Each of the drone's four rotors turns on one of these, at up to 2,600 rpm: 4,000 a year.

Take the top face of the magnet ring's cap as zero and measure down. The cap's bore, 19.97 mm, runs from 0 to 14. Below it stand a 6004 bearing (14 to 26), a spacer (26 to 40) and a 6204 bearing (40 to 54), all on a 20 mm bore. A shim of about 0.5 mm and a 1.2 mm circlip close the stack. A fixed cover begins at 60.

Above the cap sits the blade clamp, with a flat foot of 56 × 44 mm and a pilot bore 26.1 mm wide and 4 mm deep. Its four M6 screws, at (±15, ±14), thread into the cap and pull 7 kN each. Motor torque goes from cap to clamp. The shaft takes 620 N of lift and a tilting moment of 50 N m. Assume damp, chemical-laden air.

A press fit 14 mm long should not carry 50 N m of rocking, so I give the shaft a flange, 60 mm wide and 4 mm thick, between cap and clamp. The four screws pass through it and squeeze it with 28 kN. Such a joint begins to lift at about 28 kN × 60 mm / 8 = 210 N m. The press fit then only centres the cap.

A 26 mm head, 3 mm high, centres the blade clamp. Below the flange the shaft is ground to 20.01 mm for the bearings. A 12 mm bore takes out 36% of that section but only 13% of its bending strength. The narrow neck under the flange sees 82 MPa, and its root is rounded 0.8 mm.

The lift hangs on the circlip, in a 19 mm groove. The shaft is turned from 420 stainless, which resists the damp and can be hardened. Seat and flange are then ground in one holding, so that the rotor runs true.

CAD program (CadQuery, mm):

```python
"""Motor shaft. z is up; the cap's top face, from which the brief measures down, is z = 98."""

import cadquery as cq

BOTH = (1, -1)
CLEAR = {3: 3.4, 4: 4.5, 5: 5.5, 6: 6.6, 8: 9}


def grid(a, b):
    return [(i * a, j * b) for i in BOTH for j in BOTH]


LOWER_Z = 44
SHAFT_D, SHAFT_BORE, SHAFT_END, SHAFT_HEAD_D, SHAFT_HEAD = 20, 12, 39, 26, 3
SHAFT_FLANGE_D, SHAFT_FLANGE, SHAFT_ROOT_R = 60, 4, 0.8  # the clamp's screws press it on the cap with 28 kN; the joint bears over 200 N m before it lifts
GROOVE_D = 19
GROOVE_W = 1.3
SHIM_T = 0.5
CAP_TOP = 98
CLAMP_SCREWS = grid(15, 14)

GROOVE_TOP = LOWER_Z - SHIM_T
CLAMP_FOOT = CAP_TOP + SHAFT_FLANGE
SHAFT_R = SHAFT_D / 2 + 0.005  # k5, for the bearings
MOTOR_SHAFT = [(SHAFT_R - 0.6, SHAFT_END), (SHAFT_R, SHAFT_END + 0.6), (SHAFT_R, GROOVE_TOP - GROOVE_W), (GROOVE_D / 2, GROOVE_TOP - GROOVE_W),
               (GROOVE_D / 2, GROOVE_TOP), (SHAFT_R, GROOVE_TOP),
               (SHAFT_R, CAP_TOP - 3), (SHAFT_R - 0.3, CAP_TOP - 2.3), (SHAFT_R - 0.3, CAP_TOP), (SHAFT_FLANGE_D / 2, CAP_TOP),
               (SHAFT_FLANGE_D / 2, CLAMP_FOOT), (SHAFT_HEAD_D / 2 + 0.4, CLAMP_FOOT), (SHAFT_HEAD_D / 2, CLAMP_FOOT + 0.4),
               (SHAFT_HEAD_D / 2, CLAMP_FOOT + SHAFT_HEAD - 0.5), (SHAFT_HEAD_D / 2 - 0.5, CLAMP_FOOT + SHAFT_HEAD)]
MOTOR_SHAFT_BORE = [(SHAFT_BORE / 2, SHAFT_END), (SHAFT_BORE / 2, CLAMP_FOOT + SHAFT_HEAD)]


def make_motor_shaft():
    """Its flange is clamped between the cap and the blade clamp, and takes the rotor's moment; the press fit under it only centres the cap."""
    root = cq.selectors.BoxSelector(
        (-SHAFT_R, -SHAFT_R, CAP_TOP - 0.1), (SHAFT_R, SHAFT_R, CAP_TOP + 0.1), boundingbox=True
    )
    return (
        cq.Workplane("XZ")
        .polyline([*MOTOR_SHAFT, *reversed(MOTOR_SHAFT_BORE)])
        .close()
        .revolve(360, (0, 0, 0), (0, 1, 0))
        .edges(root)
        .fillet(SHAFT_ROOT_R)
        .copyWorkplane(cq.Workplane("XY", origin=(0, 0, CLAMP_FOOT)))
        .pushPoints(CLAMP_SCREWS)
        .hole(CLEAR[6], SHAFT_FLANGE)
    )


result = make_motor_shaft()
```
